Each of the two aluminium ears of a robot's wrist gets one of these parts, 300 a year in all. Distances run outward from the joint's middle plane. The ear has a bore of Ø110 mm from 83 to 130 mm on the near side and to 127 mm on the far one, with a 5 mm grease way at 96 mm. A ground pin of Ø99.98 mm passes through, with a grease groove 6 mm wide round it at 96 mm. The inner ring of a taper-roller bearing ends at 60 mm and is clamped through this part by the pin's collar or nut, which bears at 130 mm. Between 62 and 74 mm a lip seal for Ø110 mm rubs on it as the wrist swings. The ear presses on it with about 38 kN, in changing directions, and nothing may work loose in the aluminium.

Steel has to take the rubbing and the clamping that aluminium would not stand for long, so this is a ring of C45, turned and then ground. It is 70 mm long and reaches from the bearing to the collar or nut, so one part is distance piece, seal track and bush.

Outside it measures 110.06 mm, a press fit of 0.06 mm in the ear. Pressing closes the 100 mm bore onto the pin and takes out the last play. The groove and the 1 mm lead-in of the ear's bore carry nothing, so the load spreads over at least 110 x 37 mm of aluminium, or 9.3 MPa.

A groove 6 mm wide and 1 mm deep runs round it, 36 mm from the inner end, where the ear's grease way arrives. One 4 mm hole leads from there to the pin's own groove, and the sleeve can be pressed in at any angle. Chamfers of 1 mm guide it into the bore.

CAD program (build123d, mm):

```python
"""Wrist sleeve, drawn about z. Its inner end is at z = 0, which is 60 mm from the joint's middle plane, and z runs outward."""

import math
from functools import cache
from typing import NamedTuple
from build123d import *

class Cut(NamedTuple):
    """A machined feature, repeated at its places.

    face: a flat of diameter d round an island of diameter other; depth is the stock above it.
    seat: a bore with a lead-in. spigot: a shaft with a lead-in, cleared out to the diameter other.
    bore, drill, ream: plain holes. tap: depth is the thread's, and other its pitch if it is fine.
    groove: round a spigot, with the root d. notch: a cone of 90 degrees, relieved at its tip.
    flank: an upright flat, d wide and other high, that the side of an end mill cuts, which comes from up; depth is its stock.
    """
    kind: str
    places: list
    into: tuple
    d: float
    depth: float
    other: float = 0
    up: tuple = None


NY = (0, -1, 0)
PITCH = {4: 0.7, 5: 0.8, 6: 1, 8: 1.25, 10: 1.5, 12: 1.75, 16: 2, 20: 2.5, 24: 3}
DRAFT, STOCK, LEAD_IN = 1.5, 4, 1
WRIST_JOURNAL_D = 110
WRIST_BEARING = (100, 140, 25)
WRIST_RACE = 60
EAR_OUT = 130
WRIST_NIPPLE_Z = 96


def sleeve(bore, d, length, edge=0.5):
    return [(bore / 2, length, edge), (d / 2, length, edge), (d / 2, 0, edge), (bore / 2, 0, edge)]


SLEEVE_GRIP = 0.06  # the sleeves are pressed into the ears, which closes their bores onto the pin
WRIST_SLEEVE = sleeve(WRIST_BEARING[0], WRIST_JOURNAL_D + SLEEVE_GRIP, EAR_OUT - WRIST_RACE, 1)
WRIST_SLEEVE_GROOVE = (WRIST_JOURNAL_D / 2 - 1, WRIST_NIPPLE_Z - WRIST_RACE - 3, WRIST_NIPPLE_Z - WRIST_RACE + 3)
WRIST_SLEEVE_HOLE = Cut("drill", [(0, WRIST_SLEEVE_GROOVE[0], WRIST_NIPPLE_Z - WRIST_RACE)], NY, 4, 5)


def outline(*nodes):
    """A face, counter-clockwise through corners (x, y, rounding) and round hubs."""
    spots = [Vector(n[0], n[1]) for n in nodes]
    radii = [n[2] if len(n) == 4 else 0 for n in nodes]
    runs = []
    for k in range(len(nodes)):
        j = (k + 1) % len(nodes)
        span = spots[j] - spots[k]
        way = span.normalized().rotate(Axis.Z, -math.degrees(math.asin((radii[j] - radii[k]) / span.length)))
        out = Vector(way.Y, -way.X)
        runs.append([spots[k] + out * radii[k], spots[j] + out * radii[j], way])
    for k, node in enumerate(nodes):
        if len(node) == 3:
            back = node[2] * math.tan(math.radians(runs[k - 1][2].get_angle(runs[k][2])) / 2)
            runs[k - 1][1] -= runs[k - 1][2] * back
            runs[k][0] += runs[k][2] * back
    edges = []
    for k, (start, end, way) in enumerate(runs):
        assert (end - start).dot(way) > 0, f"no room for the rounding after {nodes[k]}"
        if (start - runs[k - 1][1]).length > 1e-6:
            edges.append(Edge.make_tangent_arc(runs[k - 1][1], runs[k - 1][2], start))
        edges.append(Edge.make_line(start, end))
    return Face(Wire(edges))


def oblong(at, length, width, r, angle=0):
    corners = [(x * length / 2, y * width / 2, r) for x, y in ((-1, -1), (1, -1), (1, 1), (-1, 1))]
    return Pos(*at) * Rot(0, 0, angle) * outline(*corners)


def slab(face, z0, mid, z1, edge=0, draft=DRAFT):
    """The face at the level mid, drawn with draft down to z0 and up to z1, where its edges are rounded."""
    ends = [z for z in (z0, z1) if z != mid]
    with BuildPart() as part:
        for z in ends:
            level = Pos(0, 0, mid) * face
            extrude(level if (z > mid) == (level.normal_at().Z > 0) else -level, abs(z - mid), taper=draft)
        if edge:
            fillet([e for e in part.edges() if any(abs((e @ t).Z - z) < 0.01 for z in ends for t in (0.5,))], edge)
    return part.part


def prism(face, z0, z1):
    return slab(face, z0, z0, z1, draft=0)


def chamfered(section):
    points = []
    for k, (r, z, *edge) in enumerate(section):
        for other in (section[k - 1], section[(k + 1) % len(section)]) if edge else [None]:
            share = edge[0] / math.dist(other[:2], (r, z)) if edge else 0
            points.append((r + (other[0] - r) * share, z + (other[1] - z) * share) if edge else (r, z))
    return points


def turned(section, at=(0, 0)):
    """A half section (radius, z, chamfer) revolved about z."""
    with BuildPart() as part:
        with BuildSketch(Plane.XZ):
            with BuildLine():
                Polyline(*chamfered(section), close=True)
            make_face()
        revolve(axis=Axis.Z)
    return Pos(*at) * part.part


def band(r0, r1, z0, z1, at=(0, 0)):
    return turned([(r0, z0), (r1, z0), (r1, z1), (r0, z1)], at)


def pitch_of(cut):
    return cut.other or PITCH[cut.d]


def taken_by(cut):
    """What a machined feature takes away, at each of its places."""
    if cut.kind == "flank":
        return [Plane(p, x_dir=cut.up, z_dir=-Vector(cut.into)) * prism(oblong((0, 0), cut.other, cut.d, 0), 0, cut.depth + 2) for p in cut.places]
    r, deep = cut.d / 2, cut.depth + (2 * pitch_of(cut) if cut.kind == "tap" else 0)
    tool = turned({
        "face": [(cut.other / 2, 0), (r, 0), (r, deep + 1), (cut.other / 2, deep + 1)],
        "seat": [(0, -deep), (r, -deep), (r, -LEAD_IN), (r + LEAD_IN, 0), (r + LEAD_IN, STOCK), (0, STOCK)],
        "spigot": [(r, -deep), (cut.other / 2, -deep), (cut.other / 2, STOCK), (r - LEAD_IN, STOCK), (r - LEAD_IN, 0), (r, -LEAD_IN)],
        "bore": [(0, -deep), (r, -deep), (r, 0), (0, 0)],
        "groove": [(r, -deep), (r + STOCK, -deep), (r + STOCK, 0), (r, 0)],
        "notch": [(0, -deep), (1, -deep), (1, 1 - r), (r + 0.5, 0.5), (0, 0.5)],
    }.get(cut.kind, [(0, -deep), (r, -deep), (r, 2), (0, 2)]))
    return [Plane(p, z_dir=-Vector(cut.into)) * tool for p in cut.places]


def machine(*cuts):
    """Takes machined features from the part that is being built."""
    add([tool for cut in cuts for tool in taken_by(cut)], mode=Mode.SUBTRACT)


def machined(blank, cuts):
    with BuildPart() as part:
        add(blank)
        machine(*cuts.values())
    return part.part


def grooved(section, *grooves):
    with BuildPart() as part:
        add(turned(section))
        add([band(r, 200, z0, z1) for r, z0, z1 in grooves], mode=Mode.SUBTRACT)
    return part.part


@cache
def make_wrist_sleeve():
    return machined(grooved(WRIST_SLEEVE, WRIST_SLEEVE_GROOVE), {"grease hole": WRIST_SLEEVE_HOLE})


result = make_wrist_sleeve()
```
